- The robot's drum-shaped body needs a part that closes its frame at the top and spreads the neck's load. Origin: the drum's axis; x to the left, y to the rear.
- Below it, eight corner posts at 22.5° and every 45° on take a 3.5 mm screw at a radius of 251.1 mm and have a 3 mm peg at 259.8 mm.
- Also below, two beams 20 mm wide and 460 mm long lie at x = ±48, with M5 threads at y = -176.5, -119.5, -50, 18 and 205.
- A thin perforated deck lies on top. Through it, two neck struts need M5 threads at x = ±223, y = -20, each for about 28 N up or down.
- Light panels begin 245 mm from the axis on seven sides; the eighth, in front, holds the display.
- Cables pass through the middle, and warm air rises there.
- Mass counts, since it sits high.
- 5 a year.

All the fixing points lie in one plane, and most of them near the rim or over the beams. I cut one flat piece from 3.04 mm 5052 by laser: an octagonal ring 23 mm wide, with two bands of 20 mm across it that cover the beams. As one piece it holds posts, beams and struts at their right distances without any jig.

A full octagon of this sheet would weigh 1.6 kg. Ring and bands weigh about 0.45 kg and leave the middle open for cables and air.

The strut threads lie almost on the ring's inner edge, so round pads of 19 mm radius widen it there. Their 6.4 mm holes take press-in M5 nuts from below, as the sheet is too thin for a good thread of its own.

The beams' screws get 5.5 mm holes, the corner posts 4 mm ones, and the pegs 3.4 mm. The piece is powder coated with the press-nut holes plugged.

CAD program (CadQuery, mm):

```python
"""Deck frame."""

from math import cos, pi, radians, sin
import cadquery as cq

SIDES = (1, -1)
PLATE = 3.04
CLEAR = {3: 3.4, 4: 4.5, 5: 5.5, 6: 6.6}  # ISO 273, medium
CLINCH = {4: (5.4, 7.9, 2), 5: (6.4, 8.7, 2)}  # self-clinching nuts: shank, body, height
TAPPING_HOLE = 4
BAYS = 8
BODY_FLAT = 245
CORNER_SCREW_INSET, PEG_INSET = 13, 5
PEG_HOLE = 3.4
RING_W = 23
PROFILE = 20
RAIL_X, RAIL_L, DECK_SCREW_Y = 48, 460, 205
BRACKET_HOLE = 19
POST_Y = -148
POST_W = 19.05
STRUT_X = 218
STRUT_Y = -3
STRUT_W = 19
STRUT_HOLE = (5, 17)
PEDESTAL_SCREW_Y = (-50, 18)


def grid(width, length, x=0, y=0):
    """Four corners of a hole pattern."""
    return [(x + i * width / 2, y + j * length / 2) for i in SIDES for j in SIDES]


def pair(spacing, x=0, y=0):
    return [(x + s * spacing / 2, y) for s in SIDES]


def around(radius, count, start=0):
    turns = [radians(start + 360 * k / count) for k in range(count)]
    return [(radius * cos(t), radius * sin(t)) for t in turns]


def corners(flat, bays):
    """Corners of a frame that has a flat in front, counter-clockwise from the front left one."""
    return around(flat / cos(pi / bays), bays, 180 / bays - 90)


def corner_holes(flat, bays):
    """Screw and peg holes of the seam posts in a frame."""
    return (
        cq.Workplane("XY")
        .pushPoints(corners(flat - CORNER_SCREW_INSET, bays))
        .circle(TAPPING_HOLE / 2)
        .pushPoints(corners(flat - PEG_INSET, bays))
        .circle(PEG_HOLE / 2)
    )


POST_FEET = grid(2 * RAIL_X, POST_W + 2 * BRACKET_HOLE, y=POST_Y)
PEDESTAL_FEET = [(s * RAIL_X, y) for s in SIDES for y in PEDESTAL_SCREW_Y]
RAIL_SCREWS = POST_FEET + PEDESTAL_FEET + pair(2 * RAIL_X, y=DECK_SCREW_Y)
STRUT_FEET = pair(2 * (STRUT_X + STRUT_HOLE[0]), y=STRUT_Y - STRUT_HOLE[1])

frame = (
    cq.Workplane("XY")
    .polyline(corners(BODY_FLAT, BAYS))
    .close()
    .polyline(corners(BODY_FLAT - RING_W, BAYS))
    .close()
    .extrude(PLATE)
)
rails = cq.Workplane("XY").pushPoints(pair(2 * RAIL_X)).rect(PROFILE, RAIL_L).extrude(PLATE)
strut_pads = cq.Workplane("XY").pushPoints(STRUT_FEET).circle(STRUT_W).extrude(PLATE)
screw_holes = (
    cq.Workplane("XY")
    .pushPoints(STRUT_FEET)
    .circle(CLINCH[5][0] / 2)
    .pushPoints(RAIL_SCREWS)
    .circle(CLEAR[5] / 2)
    .extrude(PLATE)
)

result = (
    frame.union(rails)
    .union(strut_pads)
    .cut(screw_holes)
    .cut(corner_holes(BODY_FLAT, BAYS).extrude(PLATE))
)
```
